This is the first bone of a robot finger, between knuckle and fingertip. All four fingers of both hands use it.

From the knuckle's axis (b toward the back of the hand, d down the finger):
- Knuckle: a fixed 3 mm pin, in a palm slot 12 mm wide. Bend 0 to 80°.
- Actuator: a rod eye 3 mm thick on a 2 × 10 mm pin at b 5.7, d −4.8; force 180 N.
- Tip joint: a 3 × 16 mm pin at d 41. The fingertip's tongue is 9.8 mm wide and sweeps a 9.3 mm radius.
- A link, 3 mm thick and 4.2 mm wide, runs through the middle from b −5, d −4.2 to b 5, d 36.8 and swings as the finger bends.
- Fingers are 18.5 mm apart.
- 160 a year.

The link and the rod both need the middle of the bone, so it is a forked body with a 3.4 mm slot, open to front and back. Milling that would take many set-ups. Powder printing in PA12 makes it in one piece with no tool, and only the pin holes are finished afterwards.

The head is 11.6 mm wide, 0.2 mm clear of the palm's slot on each side. Below it the finger widens to 16.4 mm, which leaves 2.1 mm to its neighbour. At the far end a 10.2 mm fork takes the fingertip's tongue.

The knuckle hole is 3.2 mm and turns freely on its pin. The other two are 0.03 mm under their pins, which stay fixed here while rod and fingertip turn on them.

The actuator's pin is the hardest loaded: 180 N over 2 × 6.6 mm is 14 MPa, against roughly 45 MPa for the printed nylon. Wear in the knuckle hole has to be tested.

The part in build123d (millimetres):

```python
"""Proximal phalanx. The origin is on the knuckle's axis, in the middle of the finger: x runs along the pins, y is b, and z points up the finger, so z = -d."""

import math
from itertools import accumulate
from build123d import *

DRIVEN = 0.03  # a tight pin is this much over its hole
X = Vector(1, 0, 0)
SIDE = (Plane.YZ, X)
CUT, KEEP, FAR = Mode.SUBTRACT, Mode.INTERSECT, 400


def rounded(*corners):
    """A face through corners (u, v) or (u, v, radius)."""
    ends = []
    for k, (u, v, *r) in enumerate(corners):
        here = Vector(u, v)
        a, b = ((Vector(*corners[j % len(corners)][:2]) - here).normalized() for j in (k - 1, k + 1))
        half, r = math.radians(a.get_angle(b)) / 2, r[0] if r else 0
        ends.append((here + a * (r / math.tan(half)), here + (a + b).normalized() * (r / math.sin(half) - r), here + b * (r / math.tan(half))) if r else (here,))
    edges = []
    for this, following in zip(ends, ends[1:] + ends[:1]):
        edges += [Edge.make_three_point_arc(*this)] if len(this) > 1 else []
        edges += [Edge.make_line(this[-1], following[0])] if (this[-1] - following[0]).length > 1e-6 else []
    return Face(Wire(edges))


def belt(*circles):
    """A face inside a belt that runs anticlockwise round circles (u, v, radius); it passes inside those of negative radius."""
    runs = []
    for (u0, v0, r0), (u1, v1, r1) in zip(circles, circles[1:] + circles[:1]):
        runs.append(math.atan2(v1 - v0, u1 - u0) - math.acos((r0 - r1) / math.hypot(u1 - u0, v1 - v0)))
    on = lambda c, a: Vector(c[0] + c[2] * math.cos(a), c[1] + c[2] * math.sin(a))
    edges = []
    for k, c in enumerate(circles):
        a, b = runs[k - 1], runs[k]
        sweep = (b - a) % math.tau - (math.tau if c[2] < 0 else 0)
        edges += [Edge.make_three_point_arc(on(c, a), on(c, a + sweep / 2), on(c, b))] if c[2] else []
        edges.append(Edge.make_line(on(c, b), on(circles[(k + 1) % len(circles)], b)))
    return Face(Wire(edges))


def disc(u, v, d):
    return Face(Wire.make_circle(d / 2, Plane((u, v, 0))))


def pad(view, sketch, a=-FAR, b=FAR, mode=Mode.ADD):
    """Extrudes a sketch from a to b along its view."""
    extrude(Pos(view[1] * a) * view[0].location * sketch, b - a, dir=view[1], mode=mode)


def pocket(view, sketch, a=-FAR, b=FAR):
    pad(view, sketch, a, b, CUT)


ROW_STEP = 12


def oval(z, half, front, back, full):
    """Poles of a closed spline round an oval row, from the back."""
    want = []
    for k in range(16):
        c, s = math.cos(math.pi / 2 + k * math.pi / 8), math.sin(math.pi / 2 + k * math.pi / 8)
        n = full[s > 0] if isinstance(full, tuple) else full
        r = (abs(c) ** n + abs(s) ** n) ** (-1 / n)
        want.append(Vector(half * r * c, (front + back) / 2 + (back - front) / 2 * r * s, z))
    poles = want
    for _ in range(8):
        poles = [p + w - (poles[k - 1] + p * 4 + poles[(k + 1) % 16]) / 6 for k, (p, w) in enumerate(zip(poles, want))]
    return poles


def faceted(z, *corners, whole=False):
    """Poles of a closed spline round a faceted row, from the back."""
    ring = corners[6:] + corners[:6] if whole else [(-x, y, r) for x, y, r in corners[::-1]] + list(corners)
    poles = []
    for k, (x, y, run) in enumerate(ring):
        here = Vector(x, y, z)
        before, after = (Vector(*ring[j % len(ring)][:2], z) - here for j in (k - 1, k + 1))
        poles += [here + before * min(run / before.length, 0.36), here, here + after * min(run / after.length, 0.36)]
    return poles


def evened(rings, step):
    """Rings at even steps, on curves through the given ones that never overshoot them."""
    flat = [[v for p in ring for v in p] for ring in rings]
    spans = [sum((q - p).length for p, q in zip(a, b)) / len(a) for a, b in zip(rings, rings[1:])]
    rates = [[(v - u) / h for u, v in zip(a, b)] for a, b, h in zip(flat, flat[1:], spans)]
    slopes = [rates[0], *([2 * p * q / (p + q) if p * q > 0 else 0 for p, q in zip(a, b)] for a, b in zip(rates, rates[1:])), rates[-1]]
    starts, count, out = [0, *accumulate(spans)], max(round(sum(spans) / step), 6), []
    for i in range(count + 1):
        s = starts[-1] * i / count
        k = max(j for j in range(len(spans)) if starts[j] <= s)
        t, h = (s - starts[k]) / spans[k], spans[k]
        row = [(1 + 2 * t) * (1 - t) ** 2 * a + t * (1 - t) ** 2 * h * p + t * t * (3 - 2 * t) * b + t * t * (t - 1) * h * q for a, b, p, q in zip(flat[k], flat[k + 1], slopes[k], slopes[k + 1])]
        out.append([Vector(*row[j:j + 3]) for j in range(0, len(row), 3)])
    return out


def skin(rows, wall=0.0, shut=(), step=ROW_STEP, whole=False):
    """The solid through the rows, or with a wall the room inside it. The room runs past each end that isn't shut ("top", "bottom")."""
    rings = evened([faceted(*r, whole=whole) if isinstance(r[1], tuple) else oval(*r) for r in rows], step)
    if wall:
        last, n = len(rings) - 1, len(rings[0])
        inward = lambda i, k: (rings[min(i + 1, last)][k] - rings[max(i - 1, 0)][k]).cross((rings[i][(k + 1) % n] - rings[i][k]).normalized() + (rings[i][k] - rings[i][k - 1]).normalized()).normalized()
        rings = [[p + inward(i, k) * wall for k, p in enumerate(ring)] for i, ring in enumerate(rings)]
        for i, end, way in ((0, "bottom", 1), (-1, "top", -1)):
            z = rows[i][0] + way * (wall if end in shut else -0.5)
            rings[i] = [Vector(p.X, p.Y, z) for p in rings[i]]
    return Solid.make_loft([Wire([Edge.make_bspline(ring, range(len(ring) + 1), 3, periodic=True)]) for ring in rings])


FINGER_HEAD, SLOT_W, PHALANX = 11.6, 3.4, 41
FINGER_LEVER = (5.7, 4.8)
PROXIMAL = [(-48, 8.2, -6.5, 6.5, 3.2), (-30, 8.2, -7.5, 7.5, 3.2), (-8, 8.2, -8, 8.5, 3.2), (10, 8.2, -8, 10, 3.6)]
PIN_TIGHT, PIN_FREE = -DRIVEN, 0.2  # each pin's knurl stands 0.1 prouder, and isn't drawn


def pin_hole(at, d):
    pocket(SIDE, disc(*at, d))


with BuildPart() as finger:
    add(skin(PROXIMAL))
    pad(SIDE, belt((0, 0, 4.2), (-1.5, -7, 0), (-9, -13, 0), (-9, -32, 0), (0, -PHALANX, 5.4), (11, -36, 0), (11, -6, 0), (*FINGER_LEVER, 2.9)), mode=KEEP)
    for s in (-1, 1):
        pocket(SIDE, disc(0, 0, 21), *sorted((s * FINGER_HEAD / 2, s * FAR)))
    pocket(SIDE, rounded((-9, 12), (-9, -16), (-4.6, -24), (-4.6, -50), (12, -50), (12, -30), (5.4, -26), (5.4, -6), (12, -2), (12, 12)), -SLOT_W / 2, SLOT_W / 2)
    pocket(SIDE, belt((0, -PHALANX, 10.2), (0, -PHALANX - 9, 10.2)), -5.1, 5.1)
    pin_hole((0, 0), 3 + PIN_FREE)
    pin_hole(FINGER_LEVER, 2 + PIN_TIGHT)
    pin_hole((0, -PHALANX), 3 + PIN_TIGHT)

result = finger.part
```
